A drone's main power plug sits on the outside of its hull, 50 mm under water when the craft floats. A rubber boot covers the plug; you design what the boot seals on, and what keeps water out of the socket.

Datum: the underside of the socket's flange, on the plug's axis, pointing outward. The flange is 41 x 13 x 4.2 mm with 4 mm corners and two plain 3.1 mm holes at ±16. Screws of 2.9 mm come through from inside the hull and stand 7 mm beyond the flange. The plug's body is 21 x 10 mm and ends at 23 mm; from there a wire loop, by which it is pulled, stands out another 29 mm. Fingers must reach it.

The boot's bore is 25.4 mm for the first 3 mm, then widens to 27.4 mm. It must snap on, with or without the plug. A lamp, 5 mm across, stands 20 mm to one side and 11 mm above the axis.

Salt water. 300 a year.

The piece combines a round seal, an oblong pocket and two blind bosses. At this volume I print it in PA12, tumble it smooth for the rubber, and paint it to close the pores.

A tube of 27 mm stretches the boot's bead by 0.8 mm a side. Its 24.4 mm bore clears the plug's corners by 0.57 mm. It ends at 21 mm, so the plug stands 2 mm out. That is too little to grip, but the whole loop is free for the fingers.

Above a 3 mm groove a barb rises 0.7 mm. Its lead-in is about 24° and its back 35°, so the boot goes on more easily than it comes off. Beyond the bead, the boot's wider bore grips the barb by 0.5 mm a side.

The foot swallows the whole flange with 0.15 mm of play a side, bedded in sealant, inside a 1.2 mm wall that clears the lamp by 1.3 mm. Two bosses take the screws in 2.3 mm pilots that stop 1.5 mm below their tops, so no screw hole opens to the sea. The boot's mouth rests on these bosses.

The part in build123d (millimetres):

```python
"""Bridge collar. Shuts the power plug's socket in, flange and all. The socket's two screws draw it onto the flange, and its foot into the sealant on the hull's wall. Origin under the flange."""

from build123d import *

SOCKET_FLANGE = (41, 13, 4.2)
SOCKET_FLANGE_R = 4
SOCKET_SCREW_X = 16
COLLAR_D, COLLAR_BORE, COLLAR_H, COLLAR_T, COLLAR_RIM = 27, 24.4, 21, 1.2, 0.9
EAR_H, EAR_PILOT = 13.5, 7.8  # the two blind bosses for the socket's screws; the boot stops on them
GROOVE_L, BARB_H, BARB_BACK, BARB_LAND = 3, 0.7, 1, 1
POST_BOSS = 6.8
PILOT_29 = 2.3
PRINT_PLAY = 0.3
UP = (Align.CENTER, Align.CENTER, Align.MIN)


def inset(face, by):
    return Face(face.outer_wire().offset_2d(-by)) if by else face


def turned(profile):
    """A round piece from its outline of radii and heights."""
    with BuildPart() as part:
        with BuildSketch(Plane.XZ):
            Polygon(*profile, align=None)
        revolve(axis=Axis.Z)
    return part.part


length, width, flange = SOCKET_FLANGE
r, bore, barb = COLLAR_D / 2, COLLAR_BORE / 2, EAR_H + GROOVE_L + BARB_BACK
with BuildSketch() as pocket:
    RectangleRounded(length + PRINT_PLAY, width + PRINT_PLAY, SOCKET_FLANGE_R + PRINT_PLAY / 2)
with BuildPart() as part:
    add(turned([(0, 0), (r, 0), (r, EAR_H + GROOVE_L), (r + BARB_H, barb), (r + BARB_H, barb + BARB_LAND), (bore + COLLAR_RIM, COLLAR_H), (0, COLLAR_H)]))
    extrude(inset(pocket.face(), -COLLAR_T), amount=flange + COLLAR_T, dir=(0, 0, 1))
    with GridLocations(2 * SOCKET_SCREW_X, 0, 2, 1):
        Cylinder(POST_BOSS / 2, EAR_H, align=UP)
        Cylinder(PILOT_29 / 2, flange + EAR_PILOT, align=UP, mode=Mode.SUBTRACT)
    extrude(pocket.face(), amount=flange, dir=(0, 0, 1), mode=Mode.SUBTRACT)
    with Locations((0, 0, COLLAR_T)):
        Cylinder(bore, COLLAR_H, align=UP, mode=Mode.SUBTRACT)
    chamfer(part.faces().sort_by(Axis.Z)[0].inner_wires()[0].edges(), 0.3)

result = part.part
```
